Two drone motors sit one above the other on a fixed post, and this is the post. Heights are from its lower end.

The bottom 13 mm sits in the rotor head, keyed by a 3.5 mm dog point at 6.5 mm, from the rear. The stators' carriers occupy 13.5 to 41 and 85.5 to 113 mm, with the same dog points at 17.7 and 89.7 mm, from the front. Bearings with a 17 mm bore sit at 41 to 46, 55 to 60, 113 to 118 and 127 to 132 mm; the rotors' lift pushes each upper one against a stop at 60 and 132 mm. All of it must slide on from the top.

Three 3.4 mm wires for the upper motor come up from below and have to leave rearward between 62 and 85 mm. Each rotor lifts with 49 N and twists with 3.1 N m, in opposite directions. Tilting adds about 2.5 N m of bending between them. Eighty a year.

Because everything slides on from the top, the post has one outside diameter, 16.99 mm, over its whole 136.5 mm. It is turned from 7075-T6, with the full seat finished in one cut so that all four bearings are in line.

Snap rings are the stops. They sit in 16.4 mm grooves just above 60 and 132 mm. Three 3.55 mm holes take the dog points.

A 13 mm bore, 93 mm deep, brings the wires up. They leave by a rounded slot of 17 × 8.5 mm centred at 74 mm. A second bore, 36 mm deep from the top, only saves weight; a solid web stays between the two.

The slot is the weak section, with the wall 2 mm thick and about 38 mm of its circumference left. Taken as an open section, 3.1 N m gives 3 × 3,100 / (38 × 2²) = 61 MPa of shear. Bending adds less than 20 MPa, so 7075 has plenty in hand.

The model, in FreeCAD:

```python
"""Spindle. Its lower end is at Z = 138.5, so a height on Z is 138.5 more than one from that end. BEARING_Z and CARRIER_SCREW_Z count from each rotor's plane, at ROTOR_Z; +X is the front."""

import math
import FreeCAD as App
import Part
from FreeCAD import Vector

ROTOR_Z = (196, 268)
HEAD_SCREW_Z = 145
SPINDLE_D, SPINDLE_BORE, SPINDLE_FOOT, SPINDLE_TOP = 17, 13, 138.5, 7
SPINDLE_DEPTH, SPINDLE_CUP = 93, 36
WIRE_SLOT = (17, 8.5)
WIRE_SLOT_Z = ROTOR_Z[1] - 55.5
ROTOR_BEARING = (17, 26, 5)
BEARING_Z = (-16.5, -2.5)
CARRIER_SCREW_Z = -39.8
SHAFT_RING = (16.4, 19.6, 1.2)
RING_PLAY = 0.1
KEY_HOLE = 3.55
SPINDLE_KEYS = [(180, HEAD_SCREW_Z)] + [(0, z + CARRIER_SCREW_Z) for z in ROTOR_Z]  # angle, height


def tan(degrees):
    return math.tan(math.radians(degrees))


def turned(profile):
    """A half section of (radius, height) points, ready to revolve about Z."""
    points = [Vector(r, 0, z) for r, z in profile]
    return Part.Face(Part.makePolygon(points + points[:1]))


def pointing(angle, height):
    """On the Z axis, with its own Z pointing outward."""
    turn = App.Rotation(Vector(0, 0, 1), angle) * App.Rotation(Vector(0, 1, 0), 90)
    return App.Placement(Vector(0, 0, height), turn)


def spindle_profile():
    r, end = SPINDLE_D / 2 - 0.005, ROTOR_Z[1] + SPINDLE_TOP
    points = [(r - 0.5, SPINDLE_FOOT), (r, SPINDLE_FOOT + 0.5)]
    for z in ROTOR_Z:
        low = z + BEARING_Z[1] + ROTOR_BEARING[2]
        high = low + SHAFT_RING[2] + RING_PLAY
        points += [(r, low), (SHAFT_RING[0] / 2, low), (SHAFT_RING[0] / 2, high), (r, high)]
    return points + [(r, end - 0.8), (r - 0.8, end)]


def wire_slot():
    """The upright slot, cut from the axis out through the back."""
    length, width = WIRE_SLOT
    r, half = width / 2, (length - width) / 2
    low, high = WIRE_SLOT_Z - half, WIRE_SLOT_Z + half
    a, b = Vector(0, r, low), Vector(0, r, high)
    c, d = Vector(0, -r, high), Vector(0, -r, low)
    wire = Part.Wire([
        Part.LineSegment(a, b).toShape(),
        Part.Arc(b, Vector(0, 0, high + r), c).toShape(),
        Part.LineSegment(c, d).toShape(),
        Part.Arc(d, Vector(0, 0, low - r), a).toShape(),
    ])
    return Part.Face(wire).extrude(Vector(-SPINDLE_D, 0, 0))


profile, bore = spindle_profile(), SPINDLE_BORE / 2
floor, end = SPINDLE_FOOT + SPINDLE_DEPTH, profile[-1][1]
cup = [(bore + 0.5, end), (bore, end - 0.5), (bore, end - SPINDLE_CUP), (0, end - SPINDLE_CUP - bore * tan(20))]
socket = [(0, floor + bore * tan(20)), (bore, floor), (bore, SPINDLE_FOOT + 0.5), (bore + 0.5, SPINDLE_FOOT)]
part = turned(profile + cup + socket).revolve(Vector(0, 0, 0), Vector(0, 0, 1), 360)
part = part.cut(wire_slot())
for key in SPINDLE_KEYS:
    hole = Part.makeCylinder(KEY_HOLE / 2, SPINDLE_D)
    hole.Placement = pointing(*key)
    part = part.cut(hole)

result = part
Part.show(result)
```
